The balls under a sliding table have to turn round at each end. Design the cap that turns them; one shape serves both ends. Datum: the table's end face, the stage's centreline, heights from its mounting face.

- Balls: 2.5 mm, height 20.5. They leave the loaded row at y ±20.75 and return at ±27.85, at about 10 mm/s.
- Base ridge: 41 wide, 23.5 high, with the balls' groove in each flank.
- Table: 60 wide, top at height 30; M2 threads at y ±21 and 2.5 mm dowels at y ±12 standing out 3, all at height 26.8.
- Strips close the ball path from below: top at height 19.15, reaching 5.25 past the table's end, y 21 to 28.95.
- A 0.5 mm wire hooks round the cap's outer face on each side, height 20.5, out to y 24, and must stay put.
- A steel plate covers that face.

Up to 10 mm of length is free. Greased; 600 a year.

Acetal slides well against steel balls and mills cleanly, and 600 a year does not pay for a mould.

The cap is a saddle 6.8 mm thick with the table's outline. Its top is at 29.6 mm, so it never stands above the table. Each side has a half-circle path of 3.55 mm mean radius and 2.7 mm width, which joins the two ball lines and leaves 1.9 mm of wall behind it, or 1.4 mm at the wire's slot. The path is open from below so that a cutter can reach it; the steel strip closes it, in a recess with 0.25 mm of play at the end.

A finger 0.9 mm thick reaches into the base's groove to y 19.75. It continues the outer wall of the turn and lifts each ball out.

The slots for the wire are 0.47 mm high and grip its 0.5 mm. They are 0.5 mm deep, so the wire lies flush under the steel plate. Dowel holes of 2.55 mm locate the turns on the raceways, while the M2 screws pass through with clearance.

The model, in CadQuery:

```python
"""End cap. Its face on the table lies at x = 0."""

import math
import cadquery as cq

THREAD = {2: (0.4, 1.6, 2.2), 2.5: (0.45, 2.05, 2.9), 3: (0.5, 2.5, 3.4), 4: (0.7, 3.3, 4.5)}
MOUTH = 0.2  # countersink at a tapped or reamed hole, a side
WIDTH = 60
RACE_Y, RACE_Z = 20.75, 20.5
TURN_R, WAY_W = 3.55, 2.7  # half turn in a cap, and width of the return way
TURN_Y, RETURN_Y = RACE_Y + TURN_R, RACE_Y + 2 * TURN_R
WAY_Z0, WAY_Z1 = RACE_Z - WAY_W / 2, RACE_Z + WAY_W / 2
REBATE_Y1 = RETURN_Y + WAY_W / 2
KEEPER_D = 0.5
KEEPER_HOOK_Y = 24
KEEPER_SLOT, KEEPER_SLOT_R = KEEPER_D - 0.03, 6  # grips a hook, in the cap's outer face
TABLE_Z = 30
ROOF_Z = 24
SKIRT_Z = 18
LEG_Y = 21
TOP_BEVEL = 1.3
CAP_L, CAP_Z, CAP_SCREW_Y, CAP_SCREW_Z = 6.8, 29.6, 21, 26.8
CAP_PIN_Y, CAP_PIN_D, CAP_PIN_L = 12, 2.5, 6
FINGER_Y, FINGER_T, FINGER_L = 19.75, 0.9, 6  # lifts the balls out of the base's raceway
CAP_REBATE_L, CAP_REBATE_R = 5.5, 1.5


def drill_point(d):
    return d / 2 * math.tan(math.radians(20))


def drilled(d, deep, mouth):
    """A blind hole down from z = 0, ending in the drill's point."""
    return (
        cq.Workplane("XZ")
        .polyline([
            (0, 0),
            (d / 2 + mouth, 0),
            (d / 2, -mouth),
            (d / 2, -deep),
            (0, -deep - drill_point(d)),
        ])
        .close()
        .revolve(360, (0, 0), (0, 1))
    )


def saddle_section(top):
    """The outline that the table, its caps and their plates share."""
    y = WIDTH / 2
    bevel = top - TABLE_Z + TOP_BEVEL
    return (
        cq.Workplane("YZ")
        .polyline([
            (-y, SKIRT_Z),
            (-y, top - bevel),
            (-y + bevel, top),
            (y - bevel, top),
            (y, top - bevel),
            (y, SKIRT_Z),
            (LEG_Y, SKIRT_Z),
            (LEG_Y, ROOF_Z),
            (-LEG_Y, ROOF_Z),
            (-LEG_Y, SKIRT_Z),
        ])
        .close()
    )


cap = saddle_section(CAP_Z).extrude(CAP_L)

fingers = (
    cq.Workplane("XY", origin=(0, 0, RACE_Z))
    .pushPoints([(FINGER_L / 2, s * (FINGER_Y + LEG_Y) / 2) for s in (-1, 1)])
    .rect(FINGER_L, LEG_Y - FINGER_Y)
    .extrude(FINGER_T / 2, both=True)
)
cap = cap.union(fingers)

# slots for the retaining wires' hooks
keeper_slot = (
    cq.Workplane("XY", origin=(0, 0, RACE_Z))
    .center(CAP_L - KEEPER_D + KEEPER_SLOT_R, 0)
    .slot2D(2 * KEEPER_HOOK_Y + 2 * KEEPER_SLOT_R, 2 * KEEPER_SLOT_R, 90)
    .extrude(KEEPER_SLOT / 2, both=True)
)
cap = cap.cut(keeper_slot)

# half turns, round their return guides
turns = (
    cq.Workplane("XY", origin=(0, 0, SKIRT_Z))
    .pushPoints([(0, TURN_Y), (0, -TURN_Y)])
    .circle(TURN_R + WAY_W / 2)
    .circle(TURN_R - WAY_W / 2)
    .extrude(WAY_Z1 - SKIRT_Z)
)
cap = cap.cut(turns)

# seats of the retainers' ends
seats = (
    cq.Workplane("XY", origin=(0, 0, SKIRT_Z))
    .center((CAP_REBATE_L - CAP_L) / 2, 0)
    .rect(CAP_REBATE_L + CAP_L, 2 * REBATE_Y1)
    .extrude(WAY_Z0 - SKIRT_Z)
    .edges("|Z")
    .fillet(CAP_REBATE_R)
)
cap = cap.cut(seats)

screw_holes = (
    cq.Workplane("YZ")
    .pushPoints([(s * CAP_SCREW_Y, CAP_SCREW_Z) for s in (-1, 1)])
    .circle(THREAD[2][2] / 2)
    .extrude(CAP_L)
)
cap = cap.cut(screw_holes)

pin_hole = drilled(CAP_PIN_D + 0.05, CAP_PIN_L / 2 + 0.5, MOUTH).rotate((0, 0, 0), (0, 1, 0), -90)
for s in (-1, 1):
    cap = cap.cut(pin_hole.translate((0, s * CAP_PIN_Y, CAP_SCREW_Z)))

result = cap
```
